A robotic arm's wrist slips over the end of a square aluminium forearm, and two M4 screws clamp it from side to side. The thin tube would cave in under them, so it needs a filler. Distances are from the tube's end.

- Tube: 40 mm square outside, 36 mm inside, 1 mm inner corner radius.
- Screws: across the tube in x, at 14 mm (y −11) and 44 mm (y +11).
- The wrist's sleeve covers the last 56 mm.
- Two 4 mm cables run side by side along the tube's axis and must pass.
- Clamp: about 1 kN per screw.
- Low mass matters, as it hangs far out on the arm. It slides in from the open end.

One is needed a year.

The filler is only squeezed, and over a wide face, so nylon is strong enough and keeps the weight low. I print a plain block in PA12, with all its holes.

Along the screws it must fill the tube, so that the walls rest on it before they bend. A plain 36 mm wouldn't ensure that: a print can be 0.3 mm out either way, and the tube's inside varies too, so the block might jam or leave a gap. So I draw this width at 37 mm, which even in a small print fills a tube up to 0.7 mm over size, and file the two faces equally until the block just slides in. The other way it is 35.2 mm, which leaves play to push it in. Corners of 2.5 mm clear the tube's inner radius, also once 0.5 mm is filed off each face.

The block lies from 6 to 52 mm inside the end. That supports both screws, with almost 6 mm of material beyond each hole, and keeps it within the sleeve.

A 14 mm hole along the axis passes the two cables, which together are about 9 mm wide. The 4.5 mm cross holes miss it by 1.75 mm, so a screw can't touch a cable. The screws also keep the block in place.

The model, in CadQuery:

```python
"""Wrist plug. z runs along the tube toward its open end, which lies at z = 277 (FORE_END)."""

import cadquery as cq

FORE_W = 40
FORE_WALL = 2
FORE_END = 277
CLEAR = {2.5: 2.9, 3: 3.4, 4: 4.5, 5: 5.5, 6: 6.6, 8: 9}

FORE_CLEAR = FORE_W - 2 * FORE_WALL
FILING = 1  # stock on the width along the screws; its two faces are filed to suit the tube
SLEEVE_L, SLEEVE_W = 56, 52
SLEEVE_BOLTS = [(y, FORE_END - z) for y, z in ((11, 44), (-11, 14))]

plug = (
    cq.Workplane("XY", origin=(0, 0, FORE_END - SLEEVE_L + 4))
    .box(FORE_CLEAR + FILING, FORE_CLEAR - 0.8, SLEEVE_L - 10, centered=(True, True, False))
    .edges("|Z")
    .fillet(2.5)
    .faces(">Z")
    .workplane(origin=(0, 0, FORE_END))
    .hole(14)
    .copyWorkplane(cq.Workplane("YZ", origin=(SLEEVE_W / 2, 0, 0)))
    .pushPoints(SLEEVE_BOLTS)
    .hole(CLEAR[4], SLEEVE_W)
)

result = plug
```
